The drive of a therapy glove ends on the fingertip. This part holds it on the little finger.

Datum: the last crest of a corrugated rubber strip on the finger's back, at mid-thickness; sizes run toward the tip.

- The strip is 15 mm wide and 1.5 mm thick. Its last loop is moulded over this part's rear end and must not pull off.
- The fingertip is about 15 mm wide. Its end joint lies at 13 mm, 7.9 mm below the crest, and bends by 45°.
- A stiff plate on top runs from 4 to 32.5 mm, its underside level with the datum. A second one, 7.4 mm wide, lies inside. They clamp this part between them, to 1.25 mm, round two collars of 4.2 mm at 18.5 and 28 mm.
- The top plate presses the fingertip with 7 N.
- Against a held finger the drive pushes the top plate toward the tip with up to 66 N. The strip holds it back, and this part passes the pull from one to the other.
- It slips on and off by hand, touches skin and is wiped daily.
- 300 a year.

Silicone of 50 Shore A stretches over the finger, suits skin and bonds to the strip when that is moulded on. It is pressed round a mandrel.

The cap is a round-ended thimble with a 1.3 mm wall, 14.4 mm wide inside at the tip and 15.8 mm at the mouth. On the palm side it starts only at 15 mm, past the end joint. On the back a tongue runs on over the joint and bends with it, free of the plate above. Its thinnest section, about 23 mm², sees 2.9 MPa at 66 N. This silicone tears at about 8 MPa, so the tongue holds, but it would stretch to more than twice its length. Its free 11 mm would let the cap slide about as far off the fingertip, half the length that it grips, so the part as drawn doesn't hold the top plate back. A thin open-weave polyester tape, 8 mm wide, must be moulded into the tongue, from round both collars to the end of the half crest. The strip's folds then give the length that the bending joint takes. How far the cap still creeps forward must be tried on a held finger.

A pad with sloping sides carries the top plate. Inside it, a recess takes the lower plate and leaves a roof of 1.5 mm. Clamped to 1.25 mm, the roof is squeezed by a sixth and grips. Two 4.2 mm holes let the collars through.

At the rear, the tongue widens to the strip's 15 mm and ends as the lower half of its crest. A bead there, 8 mm long and 1.5 mm thick on a neck of 0.8 mm, helps to hold the loop, but can't do so alone: 66 N on the neck's 6.4 mm² is 10 MPa, more than the silicone bears. The bond must carry the pull, about 1.4 MPa over the half crest's 46 mm². Pull the first splices to 66 N before any cap is worn.

The part in build123d (millimetres):

```python
"""Little cap."""

from math import cos, radians, sin, tan
from build123d import *

STRIP_W = 15
STRIP_T = 1.5
FOLD_R = 0.7  # inside crests and troughs
SPLICE_ANGLE = 60  # each way from the top of a crest
KEY_W, KEY_D, KEY_Z, KEY_NECK = 8, 1.5, 1.1, 0.8  # bead that helps the bond to hold a splice in its loop
CAPS = {"Little cap": (8.5, 38), "Finger cap": (9.3, 42), "Thumb cap": (10.3, 42)}  # tip radius, length
CAP_WALL = 1.3
CAP_FLARE = 0.7
CAP_SINK = 1  # top of the tip below the crests
CAP_MOUTH_X = 15
CAP_TAIL_X, CAP_TAIL_T, CAP_BLEND_X = 2.4, 3, 13  # the strip's full width runs out into the tongue
CAP_SEAM_W, CAP_SEAM_H = 0.4, 0.12  # the mould's parting line
CAP_PAD_W, CAP_PAD_DEPTH, CAP_PAD_SLOPE = 9, 4.5, 25  # under the front of the tip plate
NAIL_POSTS_X = (18.5, 28)
NAIL_COLLAR_D = 4.2
NAIL_W = 7.4
NAIL_ROOF_T = 1.5
TIP_NOSE_W = 6
SUBTRACT = Mode.SUBTRACT


def slab(x0, x1, y0, y1, z0, z1):
    return Solid.make_box(x1 - x0, y1 - y0, z1 - z0, Plane((x0, y0, z0)))


def turned(*profile):
    """A solid of revolution about z, from its half section (r, z)."""
    with BuildPart() as part:
        with BuildSketch(Plane.XZ):
            Polygon(*profile, align=None)
        revolve(axis=Axis.Z)
    return part.part


CREST_R = FOLD_R + STRIP_T / 2  # of the strip's middle


def splice_end(radius):
    return radius * sin(radians(SPLICE_ANGLE)), radius * cos(radians(SPLICE_ANGLE)) - CREST_R


def crest_layer(inner, outer):
    """The part of a crest that is spliced, between two radii."""
    with BuildPart() as part:
        with BuildSketch(Plane.XZ):
            with BuildLine():
                arcs = [CenterArc((0, -CREST_R), radius, 90 - SPLICE_ANGLE, 2 * SPLICE_ANGLE) for radius in (inner, outer)]
                for end in (0, 1):
                    Line(*[arc @ end for arc in arcs])
            make_face()
        extrude(amount=STRIP_W / 2, both=True)
    return part.part


def splice_tail():
    """The lower half of a crest with its bead. The piece before it is moulded over both."""
    with BuildPart() as part:
        add(crest_layer(FOLD_R, CREST_R))
        with BuildSketch(Plane.XZ), Locations((0, KEY_Z)):
            Circle(KEY_D / 2)
            Rectangle(KEY_NECK, KEY_Z + STRIP_T / 4, align=(Align.CENTER, Align.MAX))
        extrude(amount=KEY_W / 2, both=True)
    return part.part


def on_posts(*profile):
    """A solid of revolution at each of the nail plate's posts."""
    return [Pos(x, 0, 0) * turned((0, profile[0][1]), *profile, (0, profile[-1][1])) for x in NAIL_POSTS_X]


def nail_collars(z):
    return on_posts((NAIL_COLLAR_D / 2, z), (NAIL_COLLAR_D / 2, 0))


def nail_plan(width):
    with BuildSketch() as plan, Locations((sum(NAIL_POSTS_X) / 2, 0)):
        SlotCenterToCenter(NAIL_POSTS_X[1] - NAIL_POSTS_X[0], width)
    return plan.sketch


def thimble(name, inset, rear):
    """The cap's cone with its round tip, less inset, from x = rear."""
    r, length = CAPS[name]
    centre = length - r
    with BuildPart() as part:
        with BuildSketch(Plane((0, 0, -r - CAP_SINK), (1, 0, 0), (0, 1, 0))):
            with BuildLine():
                Polyline((length - inset, 0), (rear, 0), (rear, r + CAP_FLARE - inset), (CAP_MOUTH_X - 1, r + CAP_FLARE - inset), (centre, r - inset))
                CenterArc((centre, 0), r - inset, 0, 90)
            make_face()
        revolve(axis=Axis((0, 0, -r - CAP_SINK), (1, 0, 0)))
    return part.part


def cap_pad():
    with BuildPart() as part:
        foot = CAP_PAD_W + 2 * CAP_PAD_DEPTH * tan(radians(CAP_PAD_SLOPE))
        extrude(Pos(0, 0, -CAP_PAD_DEPTH) * nail_plan(foot), CAP_PAD_DEPTH, taper=CAP_PAD_SLOPE)
        fillet(part.edges().group_by(Axis.Z)[-1], 1.5)
    return part.part


def nail_seat():
    with BuildPart() as part:
        extrude(Pos(0, 0, -CAP_PAD_DEPTH) * nail_plan(NAIL_W), CAP_PAD_DEPTH - NAIL_ROOF_T)
    return part.part


def cap_tail():
    """From the splice under the last loop into the tongue."""
    with BuildPart() as part:
        for x, width, top, t in ((CAP_TAIL_X, STRIP_W, 0, CAP_TAIL_T), (CAP_BLEND_X, TIP_NOSE_W, CAP_FLARE - CAP_SINK - 0.6, CAP_WALL / 2)):
            with BuildSketch(Plane.YZ.offset(x)), Locations((0, top)):
                Rectangle(width, t, align=(Align.CENTER, Align.MAX))
        loft()
        with BuildSketch(Plane.XZ):
            Polygon(splice_end(FOLD_R + STRIP_T), splice_end(FOLD_R), (CAP_TAIL_X - FOLD_R, -CAP_TAIL_T), (CAP_TAIL_X, -CAP_TAIL_T), (CAP_TAIL_X, 0), align=None)
        extrude(amount=STRIP_W / 2, both=True)
        add(splice_tail())
    return part.part


name = "Little cap"

r, length = CAPS[name]
axis_z = -r - CAP_SINK
with BuildPart() as part:
    add(thimble(name, 0, 2))
    add(thimble(name, -CAP_SEAM_H, 2) & slab(0, 2 * length, -2 * r, 2 * r, axis_z - CAP_SEAM_W / 2, axis_z + CAP_SEAM_W / 2))
    # The palm side is open up to the mouth. A tongue runs on under the tip plate's head, free of it, and bends over the wearer's end joint.
    with BuildSketch(Plane.XZ) as opening:
        Polygon((0, 3 * axis_z), (CAP_MOUTH_X, 3 * axis_z), (CAP_MOUTH_X, axis_z + 3.5), (0, axis_z + 7), align=None)
        fillet(opening.vertices().group_by(Axis.X)[-1].sort_by(Axis.Y)[-1], 4)
    extrude(amount=2 * r, both=True, mode=SUBTRACT)
    add(cap_pad())
    add(cap_tail())
    add([thimble(name, CAP_WALL, -1), nail_seat(), *nail_collars(-CAP_PAD_DEPTH)], mode=SUBTRACT)

result = part.part
```
